A hand grip is needed for the nut that holds a centrifuge's rotor. It is joined for good to the nut's steel core.
- Core: a 14 mm barrel on an 18 mm flange whose top is 3 mm above the rotor hub. The barrel ends at 28.5 mm; its last 6 mm must stay bare for the rotor's cover.
- Torque: 2 N·m, by one hand, often in wet gloves.
- Around it stand the caps of the sample tubes, no nearer than 36 mm from the axis. Fingers must fit in between.
- Rivet heads at 22 mm radius, 9.5 mm across, rise 0.7 mm above the hub's top face.
- From 19.5 mm above the hub, the cover's raised middle leaves 41 mm across.
- It spins at 14,000 rpm, is washed, and goes through the autoclave at 121 °C.
- Output: 4,000 a year.

Steam at 121 °C rules out the common knob plastics. PPS with 40% glass keeps its shape there and stands detergent. It is injection moulded straight round the steel core, which saves a joining step.

The grip is about 32 mm across, so fingers have some 20 mm between it and the tube caps. Forty-four small ribs round the lower part give wet gloves a hold.

A solid body would have over 8 mm of plastic round the core and would sink and warp as it cools. The grip is therefore a cap, open below, with a 2 mm outer wall, a 2 mm hub and a 2.2 mm top. Four webs, 1.1 mm thick, help the top carry the torque from wall to hub.

The hub holds the barrel over 19.5 mm. At 2 N·m the joint sees 2,000 / (7 x π x 14 x 19.5) = 0.33 MPa of shear. PPS doesn't bond to steel, though, and on a smooth barrel only the plastic's shrinkage would keep the grip from slipping. At a friction of 0.2 it would have to press with 0.33 / 0.2 = 1.7 MPa, and the autoclave's heat can relax that. The core's designer is therefore asked for a diamond knurl of 0.8 mm pitch on the barrel, from 5 to 20 mm above the rotor hub, with its crests within the 14 mm. No grip may be moulded before the core has it. The plastic fills the knurl and carries the torque over these 15 mm at 2,000 / (7 x π x 14 x 15) = 0.43 MPa of shear, where PPS with 40% glass bears tens of MPa. Above the knurl the barrel stays smooth, so that the mould can seal on it; at the hub's lower end it seals on the flange. Whether the joint keeps its hold after many autoclave runs must be tested.

The grip ends about 1 mm short of the rivet heads.

The part in build123d (millimetres):

```python
"""Nut grip."""

import math
from build123d import *

UP = (Align.CENTER, Align.CENTER, Align.MIN)


def tan(degrees):
    return math.tan(math.radians(degrees))


DRAFT = 1
NUT_CORE_D = 14
GRIP_D = 32
GRIP_TOP = 22.5


def turned(profile):
    """A round body from its half section, as (radius, z)."""
    with BuildPart() as part:
        with BuildSketch(Plane.XZ):
            Polygon(*profile, align=None)
        revolve(axis=Axis.Z)
    return part.part


def pad(length, width, root, end, corner=0.5, draft=DRAFT):
    """A drafted block that has these sizes at its end and grows toward its root."""
    with BuildPart() as part:
        for z, more in ((root, abs(end - root) * tan(draft)), (end, 0)):
            with BuildSketch(Plane.XY.offset(z)):
                RectangleRounded(length + 2 * more, width + 2 * more, corner + more)
        loft(ruled=True)
    return part.part


def boss(d, root, end, draft=DRAFT):
    """A drafted pin of diameter d at its end."""
    return turned([(0, root), (d / 2 + abs(end - root) * tan(draft), root), (d / 2, end), (0, end)])


def level(shape, z):
    return shape.edges().filter_by(Plane.XY).filter_by_position(Axis.Z, z - 0.01, z + 0.01)


NUT_FLANGE = 18, 3


def ribbed_cap(d, bottom, top, ribs, ribs_top, hub, webs_end):
    """A hollow knob with a hub, four webs inside and gripping ribs outside."""
    ceiling = top - 2.2
    with BuildPart() as part:
        add(boss(d - 1, bottom, top))
        fillet(level(part, top), 0.6)
        with PolarLocations(d / 2 - 0.55, ribs):
            add(boss(1.2, bottom, ribs_top))
        add(boss(d - 5, bottom, ceiling), mode=Mode.SUBTRACT)
        fillet(level(part, ceiling), 0.8)
        add(hub)
        with PolarLocations(0, 2, 45, 180):
            add(pad(d - 4, 1.1, ceiling, webs_end, 0.3, 0.5))
    return part.part


with BuildPart() as part:
    add(ribbed_cap(GRIP_D, 1.5, GRIP_TOP, 44, 14, boss(NUT_CORE_D + 4, GRIP_TOP, NUT_FLANGE[1]), 6.5))
    Cylinder(NUT_CORE_D / 2, GRIP_TOP, align=UP, mode=Mode.SUBTRACT)  # the plastic also fills the core's knurl, from 5 to 20, which isn't drawn

result = part.part
```
